- Job: close the gap between a pipette's moving piston and its still housing. Any leak falsifies the volume.
- Datum: the floor of a Ø11.2 chamber in the housing. A Ø6.1 gland goes 2.9 mm down from it; its mouth is Ø6.9 and narrows over the first 1.1 mm.
- An EPDM O-ring, 3.5 × 1.5 mm, lies in the gland round this part. It needs 15 to 25% squeeze and must be pushed past the narrowing mouth.
- The piston is polished stainless steel, Ø3.22. It enters from above and runs dry, 15.5 mm each way, hundreds of times a day. Drag should stay near 1.5 N.
- A flat retainer, Ø3.8 inside and Ø10.9 outside, presses from above. Its spring of 0.168 N/mm is compressed 31 to 46.5 mm: 5.2 to 7.8 N.
- 50,000 a year, for 4 to 40 °C, alcohol and sample vapour. It is removed before autoclaving.

Rubber rubbing on a dry piston would add its friction to every stroke. So the O-ring stands still and presses a thin plastic lip onto the piston.

The lip is 0.24 mm thick, with a Ø3.22 bore and a Ø3.7 outside. That leaves 1.2 mm for the 1.5 mm cord, a 20% squeeze. Only a 1.5 mm land under the O-ring touches the piston. Above it the bore opens to Ø3.7, which leads the piston in.

A Ø5.9 boss, 1.1 mm long, pushes the O-ring past the gland's narrowing mouth. The Ø9 flange takes the retainer's load on the chamber floor, and the lip ends 0.1 mm short of the gland's floor.

HDPE slides dry and is soft enough for the O-ring to close. The part is turned, because a moulded land with 0.5° of draft would vary by 0.026 mm in diameter. The bore is reamed while the bar is still solid; the lip is thinned afterwards.

The part in FreeCAD (millimetres):

```python
"""Seal. The boss under the flange pushes the O-ring past the gland's lead-in."""

import FreeCAD as App
import Part
from FreeCAD import Vector

PISTON_D = 3.22
GLAND_D = 6.1
GLAND_LEAD_IN = 1.1
SEAL_D, SEAL_L, SEAL_FLANGE_D, SEAL_T = 3.7, 2.8, 9, 1  # a thin lip, line to line on the piston, which only the O-ring presses on
SEAL_LAND, SEAL_MOUTH = 1.5, 3.7

bore, boss, rim = PISTON_D / 2, GLAND_D / 2 - 0.1, SEAL_FLANGE_D / 2
points = [(bore, -SEAL_L), (SEAL_D / 2, -SEAL_L), (SEAL_D / 2, -GLAND_LEAD_IN), (boss, -GLAND_LEAD_IN), (boss, 0), (rim, 0),
          (rim, SEAL_T), (SEAL_MOUTH / 2, SEAL_T), (bore, SEAL_LAND - SEAL_L)]
profile = Part.makePolygon([Vector(r, 0, z) for r, z in points + points[:1]])
seal = Part.Face(profile).revolve(Vector(0, 0, 0), Vector(0, 0, 1), 360)

result = seal
Part.show(result)
```
